An arm is needed to carry one corner roller of a pool cleaner and let it ride over bumps under water, 30,000 a year. From the middle of its pivot, with x along the pivot, -y outward and z up, it lies in two open saddles 3.5 mm thick and 32 mm apart with 4.5 mm grooves, where ribs above their middles hold it down; the roller, 32 mm in diameter and 23 mm wide with an 8.5 mm bore that is 20.5 mm deep and narrows to 5.5 mm at the outer end, turns about an axis along -y at x 6, z 3, with its middle at y -29, and is kept on by a 5.2 mm headed pin whose 4.4 mm stem ends in a barb that needs a 3.2 mm land. The base's top, 4.5 mm below the pivot, must stop the arm after 7° of rise, when the roller may take 30 N from below.

With 30 N at 29 mm, a tail 10 mm behind the pivot presses on the base with 87 N, so the pivot must take 117 N. Because the arm sits at x 6, the nearer journal gets 78 N. At 4.2 mm diameter and about 2 mm from its shoulder it sees 21 MPa. Acetal takes that, and runs in wet plastic saddles without grease.

Between the journals the 5.4 mm bar has a web of 3.6 x 7.6 mm, since the load comes off centre. An 11 mm barrel reaches out to the roller and ends in an 8.2 mm spindle, 20 mm long, bored 5.4 mm for the pin. A pocket from below cores out the barrel and keeps its wall even. It stops 3.2 mm short of the barrel's face, and that land is what the barb catches behind.

It is injection moulded, with a parting that steps up from the pivot to the barrel's axis and one side pin for the bore.

CAD program (CadQuery, mm):

```python
"""Side link. Carries the left roller on its end; its tail meets the base when the roller has risen."""

from math import cos, radians, sin, tan
import cadquery as cq

WALL = 2.5
DRAFT = 0.6  # ribs, bores and hidden walls
RIM_Z = 6
ROLLER_D = 32
AXLE_D = 5.2
SIDE_PLAY = 0.4
STEM_D = 4.4
LAND = 3.2
SPINDLE_D = 8.2
SPINDLE_L = 20
PIVOT_Z = 13
BAR_D = 5.4
JOURNAL_D = 4.2
BOSS_D = 12.6
ARM_UP = 7
WEB_T, WEB_H, LINK_CORE_W = 3.6, 7.6, 6.2
LINK_D, LINK_X, LINK_L = 11, 6, 17
CORNER_SPAN = 32
SADDLE_T = 3.5
BASE_Z = RIM_Z + WALL
RISE = ROLLER_D / 2 - PIVOT_Z  # axle above pivot
KEEL = BOSS_D / 2 - RISE  # underside of an arm below its pivot
STEM_HOLE = STEM_D + 0.2
LINK_TAIL = (PIVOT_Z - BASE_Z - KEEL * cos(radians(ARM_UP))) / sin(radians(ARM_UP))


def slope(degrees_):
    return tan(radians(degrees_))


def turned(points, rounds=()):
    """The solid that the outline (r, z) sweeps about z; rounds: (number of a corner, radius)."""
    section = cq.Sketch().polygon([*points, points[0]])
    for corner, radius in rounds:
        nearest = cq.selectors.NearestToPointSelector((*points[corner], 0))
        section = section.vertices(nearest).fillet(radius).reset()
    return cq.Workplane("XZ").placeSketch(section).revolve(360, (0, 0, 0), (0, 1, 0))


def pivot_bar(span):
    """Lies along x, with a shoulder inside each saddle."""
    shoulder, end = span / 2 - SIDE_PLAY / 2, span / 2 + SADDLE_T + 0.5
    half = [(BAR_D / 2, shoulder - 0.2), (JOURNAL_D / 2, shoulder), (JOURNAL_D / 2, end - 0.5), (JOURNAL_D / 2 - 0.5, end), (0, end + 0.1)]
    return turned([(r, -z) for r, z in half[::-1]] + half).rotate((0, 0, 0), (0, 1, 0), 90)


def bar_web():
    """Stiffens a side roller's pivot bar, which is loaded off centre."""
    return cq.Workplane("XY").rect(CORNER_SPAN - 1.5, WEB_T).extrude(WEB_H / 2, both=True, taper=1)


def spindle():
    """Stands on an arm along z; it carries a side roller, whose axle passes through it."""
    r = SPINDLE_D / 2
    return turned([(0, -1.5), (r, -1.5), (r, SPINDLE_L - 0.3), (r - 0.3, SPINDLE_L), (0, SPINDLE_L)])


def spindle_bore():
    bore, stem = AXLE_D / 2 + 0.1, STEM_HOLE / 2
    return turned([(0, -LAND - 0.5), (stem, -LAND - 0.5), (stem, -0.15), (stem + 0.15, 0), (bore, 0), (bore + SPINDLE_L * slope(DRAFT), SPINDLE_L), (0, SPINDLE_L)])


LINK_SPINDLE = cq.Location(cq.Plane((LINK_X, -LINK_L, RISE), (1, 0, 0), (0, -1, 0)))

barrel = (
    turned([(0, -3), (LINK_D / 2, -2.8), (LINK_D / 2, LINK_L), (0, LINK_L)], [(1, 1.5), (2, 0.5)])
    .rotate((0, 0, 0), (1, 0, 0), 90)
    .translate((LINK_X, 0, RISE))
)
tail = (
    cq.Workplane("XY", origin=(LINK_X, LINK_TAIL + KEEL * slope(1) - (LINK_TAIL + 3) / 2, 0))
    .placeSketch(cq.Sketch().rect(LINK_D + 0.6, LINK_TAIL + 3).vertices().fillet(1))
    .extrude(KEEL, both=True, taper=1)
)
link = (
    barrel.union(tail)
    .union(pivot_bar(CORNER_SPAN))
    .union(bar_web())
    .union(spindle().val().moved(LINK_SPINDLE))
    .cut(spindle_bore().val().moved(LINK_SPINDLE))
)

# cored from below; the axle's barb catches at the pocket's front
r = LINK_CORE_W / 2 - 0.1
core = (
    cq.Workplane("XZ")
    .workplane(offset=LINK_L - LAND)
    .moveTo(LINK_X + r, RISE)
    .threePointArc((LINK_X, RISE + r), (LINK_X - r, RISE))
    .lineTo(LINK_X - r - 0.15, -WEB_H / 2)
    .lineTo(LINK_X + r + 0.15, -WEB_H / 2)
    .close()
    .extrude(LAND - LINK_L - 0.8)
)
tail_core = (
    cq.Workplane("XY", origin=(LINK_X, (LINK_TAIL - 2) / 2, -WEB_H / 2))
    .rect(2 * r, LINK_TAIL - 2)
    .extrude(WEB_H / 2 + RISE - 2, taper=1)
)

result = link.cut(core).cut(tail_core)
```
